Needed: 300,000 a year of the screen at the air outlet of a plug-in fan module. It also earths the module to its metal bay and holds it home until two levers are squeezed. Datum: centre of its front face; "ahead" is toward the handle.

- Clamped between a 39.3 mm square collar in front and a 39.8 mm frame behind, both open over 35.8 mm. Mid-height notches in both sides of the collar, 13.8 high, leave the latch room to bend in.
- Passes 3 mm screws and a light pipe on a 32 mm square, and 2.4 mm pegs at 17.2 left, 11.7 up and diagonally opposite, seen from the front.
- Bay: 41.5 mm square, mouth 10.2 ahead. Mid-height windows in both side walls, 7.5 high and 1 deep, front edges 8.5 ahead.
- Each lever has a bar 10.6 to 11.5 ahead, with a slot 8.8 high, 18.5 to 19.2 out. Squeezed, it moves in 2.6 mm; the spring may resist with 2 N.
- Holds against a 40 N pull.
- Openings 6 mm at most; air 55 °C.

Guard, earthing and latch all need thin springy metal, so one progressive-die stamping does the three jobs. The strip is spring-temper phosphor bronze, 0.12 mm, nickel-plated.

Hexagons 4.5 mm across flats measure 5.2 at their widest, with 0.5 mm webs. Ten fingers lean out 9° and press on the bay all round.

Each side also has a latch finger 13.4 mm wide, ending in a stepped-in tongue 8.2 wide for the lever's slot. It is shown as the lever holds it, at 4.5°, and is formed to 8° to keep the lever tight. Squeezed, it bends about 3.3 mm in all, which takes 1.6 N and puts 550 MPa in its root, against a yield of about 700.

The catch is two flaps bent up 35° between round reliefs, because hard strip bends but doesn't stretch. Their cut edges stand square to the pull, about 8 mm ahead, and enter the window by 1.0 mm. The 40 N hold is still to be tested.

The model, in FreeCAD:

```python
"""Finger frame. The origin is the brief's datum; y is up, and ahead is -z."""

import FreeCAD as App
import Part
from FreeCAD import Vector
from math import copysign, cos, radians, sin, tan


def polar(r, angle):
    return r * cos(radians(angle)), r * sin(radians(angle))


SIDE = 40
HOLE_PITCH, HOLE_D = 32, 3.5  # fan 40 hole pattern
SHEET = 0.12
THROAT_D = 35.8
CORING_D = 2.5
CORINGS = [(i * y, j * z) for y, z in ((17.2, 11.7), (11.7, 17.2)) for i in (-1, 1) for j in (-1, 1)]
BEND_R, FLARE, FINGER_R = 0.4, 9, 1.1
FINGER_L, CREASE_L, LIP_L, LIP_ANGLE = 10.5, 9, 1.7, 21
FINGER_END, FINGER_GAP, MIDDLE_W, LATCH_W = 19.3, 1.2, 12, 13.4
LATCH_L, JOGGLE, TONGUE_L, TONGUE_W = 9.1, 1.5, 3.1, 8.2
LATCH_FLARE = 4.5
CATCH_AT, CATCH_SLIT, RELIEF_R = 5.9, 0.25, 0.25
FLAP_L, FLAP_W, FLAP_SKEW, FLAP_RISE = 3.2, 1.8, 40, 35  # two make a catch 1.1 high, with its cut edges square to the pull
CELL_PITCH, CELL_WEB = 5, 0.5
PEGS = CORINGS[1:3]
ROOT = (SIDE - SHEET) / 2  # where the fingers leave the grille
SIDE_LEGS = [(FINGER_L, FLARE)]  # length, and degrees outward
TOP_LEGS = [(CREASE_L, FLARE), (LIP_L, FLARE - LIP_ANGLE)]
LATCH_LEGS = [(LATCH_L, LATCH_FLARE), (JOGGLE - 0.5, LATCH_FLARE - 90)]
TONGUE_LEGS = [(LATCH_L, LATCH_FLARE), (JOGGLE, LATCH_FLARE - 90), (TONGUE_L, 0)]
FLAP_BEND = radians(FLAP_RISE) * (BEND_R + SHEET / 2)
FLAP = [(0, 0), (FLAP_L, 0), (FLAP_L, FLAP_BEND), (FLAP_W * tan(radians(FLAP_SKEW)), FLAP_BEND + FLAP_W), (0, FLAP_BEND)]  # in the flat, along and across its root
FLAP_PLACE = App.Placement(
    Vector(CATCH_SLIT / 2 + FLAP_BEND * sin(radians(FLAP_SKEW)), 0, 0), App.Rotation(Vector(0, 0, 1), FLAP_SKEW)
)
OTHER_PLACE = App.Placement(
    Vector(-FLAP_PLACE.Base.x, 0, 0), App.Rotation(Vector(0, 0, 1), -FLAP_SKEW)
)
FLAP_SIDES = [(1, FLAP_PLACE), (-1, OTHER_PLACE)]
FLAP_POINTS = [FLAP_PLACE.multVec(Vector(x, y, 0)) for x, y in FLAP]  # across and along the finger
CELL_ROW = CELL_PITCH * sin(radians(60))


def shift(point, r, angle):
    dx, dy = polar(r, angle)
    return point[0] + dx, point[1] + dy


def prism(points, height):
    return Part.Face(Part.makePolygon([*points, points[0]])).extrude(Vector(0, 0, height))


def finger(legs, width, centre=0, corner=FINGER_R):
    """A strip that leaves the grille's +x edge. legs: (length, degrees outward), along the middle of the sheet."""
    legs = [(ROOT - FINGER_END, 90), *legs]
    points = [(FINGER_END, SHEET / 2)]
    for length, angle in legs:
        points.append(shift(points[-1], length, angle - 90))

    # the two faces of the sheet: an end, three points for each bend, an end
    outer = [shift(points[0], SHEET / 2, 90)]
    inner = [shift(points[0], -SHEET / 2, 90)]
    for point, (_, a), (_, b) in zip(points[1:], legs, legs[1:]):
        r = copysign(BEND_R + SHEET / 2, a - b)
        middle = (a + b) / 2
        bend = shift(point, -r / cos(radians((a - b) / 2)), middle)
        outer += [shift(bend, r + SHEET / 2, angle) for angle in (a, middle, b)]
        inner += [shift(bend, r - SHEET / 2, angle) for angle in (a, middle, b)]
    outer.append(shift(points[-1], SHEET / 2, legs[-1][1]))
    inner.append(shift(points[-1], -SHEET / 2, legs[-1][1]))

    outer = [Vector(x, centre - width / 2, z) for x, z in outer]
    inner = [Vector(x, centre - width / 2, z) for x, z in inner]
    edges = []
    last = inner[0]
    for line in (outer, inner[::-1]):
        edges.append(Part.LineSegment(last, line[0]).toShape())
        last = line[0]
        for start, middle, end in zip(line[1:-1:3], line[2:-1:3], line[3:-1:3]):
            edges.append(Part.LineSegment(last, start).toShape())
            edges.append(Part.Arc(start, middle, end).toShape())
            last = end
        edges.append(Part.LineSegment(last, line[-1]).toShape())
        last = line[-1]
    strip = Part.Face(Part.Wire(edges)).extrude(Vector(0, width, 0))
    if corner:
        tip = Vector(points[-1][0], centre, points[-1][1])
        end = min(strip.Faces, key=lambda face: (face.CenterOfMass - tip).Length)
        strip = strip.makeFillet(corner, [edge for edge in end.Edges if edge.Length < 2 * SHEET])
    return strip


def catch_opening():
    """What a catch takes from its finger: two flaps, the slit between them, and a round relief at each end of their roots."""
    right = [Vector(p.x, p.y, -SHEET) for p in FLAP_POINTS[:-1]]
    left = [Vector(-p.x, p.y, -SHEET) for p in reversed(right)]
    dx, dy = polar(RELIEF_R, 60)
    rounds = [Part.makeCylinder(FLAP_POINTS[0].x, 2 * SHEET, Vector(0, 0, -SHEET))]
    for side, place in FLAP_SIDES:
        # the seam falls inside the flap
        relief = Part.makeCylinder(
            RELIEF_R, 2 * SHEET, Vector(side * (FLAP_L + dx), dy, side * SHEET), Vector(0, 0, -side)
        )
        relief.Placement = place
        rounds.append(relief)
    return prism(right + left, 2 * SHEET).fuse(rounds)


def catch_flap(side):
    axis = Vector(0, 0, BEND_R + SHEET / 2)
    plate = prism([Vector(side * x, y - FLAP_BEND, -SHEET / 2) for x, y in FLAP[2:]], SHEET)
    plate = plate.rotated(axis, Vector(1, 0, 0), FLAP_RISE)
    root = Part.Face(Part.makePolygon([
        Vector(0, 0, -SHEET / 2),
        Vector(side * FLAP_L, 0, -SHEET / 2),
        Vector(side * FLAP_L, 0, SHEET / 2),
        Vector(0, 0, SHEET / 2),
        Vector(0, 0, -SHEET / 2),
    ]))
    return root.revolve(axis, Vector(1, 0, 0), FLAP_RISE).fuse(plate)


def latch_finger():
    outward = Vector(cos(radians(LATCH_FLARE)), 0, sin(radians(LATCH_FLARE)))
    across = Vector(0, -1, 0)
    along = outward.cross(across)
    origin = Vector(ROOT, 0, SHEET / 2) + along * CATCH_AT
    seat = App.Placement(origin, App.Rotation(across, along, outward, "ZXY"))
    opening = catch_opening()
    opening.Placement = seat
    flaps = []
    for side, place in FLAP_SIDES:
        flap = catch_flap(side)
        flap.Placement = seat.multiply(place)
        flaps += flap.Solids
    return (
        finger(LATCH_LEGS, LATCH_W, corner=0)
        .fuse(finger(TONGUE_LEGS, TONGUE_W))
        .cut(opening)
        .fuse(flaps)
    )


def honeycomb():
    rows = [((i + (j + 1) % 2 / 2) * CELL_PITCH, j * CELL_ROW) for i in range(-4, 5) for j in range(-4, 5)]
    corner_r = (CELL_PITCH - CELL_WEB) / 2 / cos(radians(30))
    # turned so that the seam falls in a web
    throat = Part.makeCylinder(THROAT_D / 2, SHEET).rotated(Vector(0, 0, 0), Vector(0, 0, 1), 90)
    cells = []
    for row in rows:
        corners = [Vector(*shift(row, corner_r, angle), 0) for angle in range(90, 450, 60)]  # cells with a corner on y
        cells += prism(corners, SHEET).common(throat).Solids
    return [cell for cell in cells if cell.Volume > 3 * SHEET]


def outer_fingers(middle_w):
    """Width and centre of the two fingers beside a middle one."""
    inner = middle_w / 2 + FINGER_GAP
    return [(FINGER_END - inner, side * (FINGER_END + inner) / 2) for side in (-1, 1)]


sides = [latch_finger(), *(finger(SIDE_LEGS, *f) for f in outer_fingers(LATCH_W))]
tops = [finger(TOP_LEGS, *f) for f in [(MIDDLE_W, 0), *outer_fingers(MIDDLE_W)]]
holes = [
    Part.makeCylinder(HOLE_D / 2, SHEET, Vector(i * HOLE_PITCH / 2, j * HOLE_PITCH / 2, 0))
    for i in (-1, 1)
    for j in (-1, 1)
]
holes += [Part.makeCylinder(CORING_D / 2, SHEET, Vector(-y, z, 0)) for y, z in PEGS]
frame = Part.makeBox(2 * FINGER_END, 2 * FINGER_END, SHEET, Vector(-FINGER_END, -FINGER_END, 0))
frame = frame.cut(holes + honeycomb())
strips = []
for fingers, angles in ((sides, (0, 180)), (tops, (90, 270))):
    for angle in angles:
        for strip in fingers:
            strips.append(strip.rotated(Vector(0, 0, 0), Vector(0, 0, 1), angle))

result = frame.fuse(strips).removeSplitter()
Part.show(result)
```
